A planting arm turns about this fixed part once per rotor turn, at up to 360 rpm. A sprung plunger in the arm must shoot out once a turn to eject a seedling, then be drawn back.

- **Datum:** the arm's axis; z = 0 is the arm's middle plane.
- **Follower:** a steel nose of 3 mm radius, 13.4 mm wide about z = 0. With its contact 19 mm from the axis, the plunger is held back. Released, it may fly in to 10.42 mm and must strike nothing.
- **Timing:** sudden release, then fully back within 140°, then held. Seen from +z, this order runs clockwise.
- **Seat:** an 18.00 mm bore in the rotor's cover, from z = −21 to −12.
- **Seal:** an 18 mm lip runs between z = −11 and −7.
- **Shaft:** 12 mm, turning freely through the middle.
- **Room in the arm:** z = ±7.
- **Load:** follower force about 100 N, in grease.
- 2,400 a year.

The plunger's timing becomes one closed outline. It holds 19 mm for 225°, drops straight to 10.0 mm, stays low for 50°, and climbs back over 85°. The plunger is thus back 135° after release. The low radius lies 0.42 mm inside the follower's furthest reach of 10.42 mm. A low radius of 10.4 mm would leave only 0.02 mm of air. That is less than a sintered outline's error and the bearings' play together, so the nose could strike the cam. A 1.5 mm fillet eases the inner corner of the drop.

The lobe is 10 mm thick, which leaves 2 mm to each side of the arm's room. A hub of 18.03 mm runs from it to z = −20. Its end presses 8 mm deep into the cover, and the rest is the seal's running surface, so one diameter does both jobs. The 12.3 mm bore clears the shaft and leaves 3.85 mm of wall at the low radius.

Sintered steel suits 2,400 a year: the outline is straight-sided and comes from the die without milling. The hub then needs finishing for press fit and seal. A square end would cut the seal's lip on its way to the cover, so the end has a lead-in down to 16 mm, at 30° to the axis, which leaves 6.2 mm of the press fit. Nothing on it sets the angle, so a fixture must hold it while it is pressed in.

The model, in build123d:

```python
"""Cam left."""

import math
from build123d import *

ADD = Mode.ADD
CUT = Mode.SUBTRACT
PRESS = 0.03
ARM_Z = 34
CAM_HUB = 18
PLANET_BORE = 12
CAM_SEAT = (14 - ARM_Z, -5)
CAM_RADII = (10, 19)  # the follower flies in to 10.42
LIP_MOUTH, LIP_LEAD = 16, 30  # lead-in for the seal's lip: diameter, angle


def polar(r, angle, about=(0, 0)):
    return (about[0] + r * math.cos(math.radians(angle)), about[1] + r * math.sin(math.radians(angle)))


def chain_of(runs, closed=True):
    """A wire through points and three-point arcs, with straight lines between them."""
    edges = []
    for run, following in zip(runs, runs[1:] + [runs[0] if closed else None]):
        if len(run) == 3:
            edges.append(Edge.make_three_point_arc(*run))
        if following and (Vector(run[-1]) - Vector(following[0])).length > 1e-6:
            edges.append(Edge.make_line(run[-1], following[0]))
    return Wire(edges)


def face_of(runs):
    face = Face(chain_of(runs))
    return face if face.normal_at().Z > 0 else Face(chain_of([run[::-1] for run in runs[::-1]]))


def disc(d, about=(0, 0)):
    return Face(Wire.make_circle(d / 2, Plane((about[0], about[1], 0))))


def prism(sketches, z0, z1, mode=ADD, draft=0, on=Plane.XY):
    """Extrudes sketches from z0 to z1; with draft they narrow toward z1."""
    solids = []
    for face in sketches if isinstance(sketches, list) else [sketches]:
        face = face if face.normal_at().Z > 0 else -face
        high = abs(z1 - z0)
        solid = Solid.extrude_taper(face, (0, 0, high), draft) if draft else Solid.extrude(face, (0, 0, high))
        solids.append(on.location * Pos(0, 0, z0) * (solid if z1 > z0 else solid.mirror(Plane.XY)))
    add(solids, mode=mode)


def handed(shape, hand):
    return shape if hand > 0 else shape.mirror(Plane.XZ)


hand = -1
stock = 0

low, high = CAM_RADII
runs = [[(low, 0), (low, 25), (low, 50)], [(low, 50), ((low + high) / 2 - 0.3, 95), (high, 135)], [(high, 135), (high, 250), (high, 360)]]
with BuildPart() as lobe:
    prism(face_of([[polar(r, -a) for r, a in run] for run in runs]), -5, 5)
    fillet(lobe.edges().filter_by(Axis.Z).sort_by_distance((low, 0, 0))[0], 1.5)
    hub, (end, top) = CAM_HUB + PRESS + 2 * stock, CAM_SEAT
    lead = (hub - LIP_MOUTH) / 2 / math.tan(math.radians(LIP_LEAD))
    prism(disc(hub), end + lead, top)
    add(Solid.make_cone(LIP_MOUTH / 2, hub / 2, lead, Plane((0, 0, end))))
    prism(disc(PLANET_BORE + 0.3), -ARM_Z, 5, CUT)

result = handed(lobe.part, -hand)
```
